We need buoyancy in the top of a pool cleaner's arch, so that the head turns upright after falling off a wall. It must lift at least 0.09 kg and keep its volume 3 m down.

Datum: floor and vertical centre line, y rearward, z up. The arch is a 2.5 mm ASA shell. Its outside runs through (y, z) = (-7, 180), (9, 196), (51, 220) and (103, 231), is 50 to 61 mm wide, and ends at y = 122. Below, a strap's upper face passes about (41, 182), (64, 198) and (84, 204). Air caught under the float must be able to slide rearward and escape at the arch's tip. It is glued in from below before the arch is closed. Chlorinated water, 30,000 a year.

Lift per volume decides the material: rigid closed-cell foam of 60 g/l, expanded in a shut two-part mould, so that it comes out with a skin and the arch's exact curve. It follows the shell with a 0.15 mm bond line.

The side profile covers about 2,600 mm² and the mean width is about 43 mm, so the volume is near 0.112 litre. That weighs 7 g and lifts 0.105 kg.

The underside clears the strap by at least 1 mm and climbs all the way to the rear, from z = 174 at y = 30 to z = 208 at y = 104. The rear end stops about 13 mm short of the arch's tip, which leaves the way out for air. All of the underside faces the opening, so the mould parts along it.

The model, in build123d:

```python
"""Float. Fills the crown of the arch, and turns the head upright in the water"""

import math
from bisect import bisect
from functools import cache
from itertools import accumulate
from build123d import *

WALL = 2.5
BOND = 0.15  # bond line between hood, body and float
HOOD_ROWS = [
    (-93, 31, 0, 88.5, 96, 104, 2), (-92.5, 36, 0, 88, 95.5, 104, 2), (-90, 41.5, 0, 86.5, 93, 103, 2),
    (-85, 46.5, 0, 83, 88, 101, 2), (-77.5, 50.5, 0, 76.5, 80, 94, 2), (-69, 54.5, 0, 67.5, 69, 74, 2.1),
    (-61, 59.5, 0, 59.5, 61, 55, 2.3), (-55.5, 66, 0, 54, 57, 42, 2.65), (-52, 75, 1, 49.5, 55, 34, 3.05),
    (-50, 87, 4, 44.5, 54, 29, 3.3), (-47, 103, 10, 39.5, 53, 26, 3.4), (-41.5, 122, 17, 34.5, 50, 24, 3.5),
    (-33, 142, 25, 30.5, 47, 24, 3.65), (-21.5, 162, 34, 27.5, 44, 24, 3.8), (-7.5, 180, 43, 25.5, 42, 24, 4.1),
    (9.5, 196, 52, 25, 40, 24, 4.3), (29, 209.5, 60, 25.5, 37, 24, 4.5), (51, 220, 68, 26.5, 34, 24, 4.6),
    (72, 226.5, 76, 28, 32, 24, 4.8), (90, 230, 84, 29.5, 30, 24, 5), (103, 231, 89, 30.5, 30, 24, 5),
    (112, 229.5, 90, 31, 28.5, 23.5, 5), (118, 226, 90, 30.5, 25, 22.5, 5), (121, 221.5, 90, 29, 21, 20, 5),
    (122, 217, 90, 26.5, 17, 17, 5)]
HOOD_TAPER = 0.06  # each section widens toward the rear, which gives the cheeks their draft
FLOAT_UNDERSIDE = [(30, 174), (41, 184.5), (64, 199.5), (85, 206), (104, 208)]
FLOAT_FRONT, FLOAT_BACK = (-25, 167), (112, 240)
FAR = 300


def polar(radius, angle):
    return radius * math.cos(math.radians(angle)), radius * math.sin(math.radians(angle))


def smooth(rows, steps=2):
    """More rows, on a curve through the given ones."""
    rows = [[2 * a - b for a, b in zip(rows[0], rows[1])], *rows, [2 * a - b for a, b in zip(rows[-1], rows[-2])]]
    return [[b + t * (c - a + t * (2 * a - 5 * b + 4 * c - d + t * (3 * (b - c) + d - a))) / 2 for a, b, c, d in zip(*rows[k:k + 4])]
            for k in range(len(rows) - 3) for t in (i / steps for i in range(steps))] + [list(rows[-2])]


def across(*runs, x=(-FAR, FAR)):
    """A side outline drawn along x. Each run of (y, z) is a curve, or a corner if it has one point; lines join them."""
    runs = [[Vector(x[0], *p) for p in run] for run in runs]
    curves = [Edge.make_spline(run) for run in runs if len(run) > 1]
    lines = [Edge.make_line(a[-1], b[0]) for a, b in zip(runs, runs[1:] + runs[:1])]
    return Solid.extrude(Face(Wire(curves + lines)), (x[1] - x[0], 0, 0))


def hood_section(y, z, tilt, half, front, back, full, count=22):
    """Evenly spaced points round one section of the hood, from the right of its back to the left."""
    fine = []
    for k in range(361):
        c, s = math.cos(math.radians(k / 2)), math.sin(math.radians(k / 2))
        depth = back if c > 0 else front
        along = math.copysign(abs(c) ** (2 / (2 + (full - 2) * max(depth / half, 1) ** 1.5)), c)
        fine.append(Vector(half * abs(s) ** (2 / full) * (1 + HOOD_TAPER * along * depth / front), along * depth + front))
    run = [0, *accumulate((b - a).length for a, b in zip(fine, fine[1:]))]
    spots = [(bisect(run, s := run[-1] * k / count) - 1, s) for k in range(1, count)]
    side = [fine[i] + (fine[i + 1] - fine[i]) * ((s - run[i]) / (run[i + 1] - run[i])) for i, s in spots]
    ring = [*((p.X, p.Y) for p in side), (0, 0), *((-p.X, p.Y) for p in side[::-1])]
    dy, dz = polar(1, -tilt)
    return [Vector(x, y + v * dy, z + v * dz) for x, v in ring]


@cache
def skin(inset=0.0):
    """The hood's outer body, or that body made smaller by inset all round."""
    rows = smooth(HOOD_ROWS)
    grid, sections = [hood_section(*row) for row in rows], []
    for k, ring in enumerate(grid):
        below, above, up = grid[max(k - 1, 0)], grid[min(k + 1, len(grid) - 1)], Vector(0, *polar(1, 90 - rows[k][2]))
        normals = [(ring[i + 1] - ring[i - 1]).cross(below[i] - above[i]).normalized() for i in range(1, len(ring) - 1)]
        rise = normals[len(normals) // 2].dot(up)
        points = [p - (up * rise + (n - up * n.dot(up)) * ((1 - rise * abs(n.dot(up))) / max(1 - n.dot(up) ** 2, 0.08))) * inset for p, n in zip(ring[1:], normals)]
        sections.append(Wire([Edge.make_spline(points, parameters=list(range(len(points)))), Edge.make_line(points[-1], points[0])]))
    return Solid.make_loft(sections)


def float_room():
    """All that lies above the float's underside and between its ends."""
    return across(FLOAT_UNDERSIDE, [FLOAT_BACK], [(FLOAT_FRONT[0], FLOAT_BACK[1])], [FLOAT_FRONT], x=(-60, 60))


with BuildPart() as foam:
    add(skin(WALL + BOND))
    add(float_room(), mode=Mode.INTERSECT)

result = foam.part
```
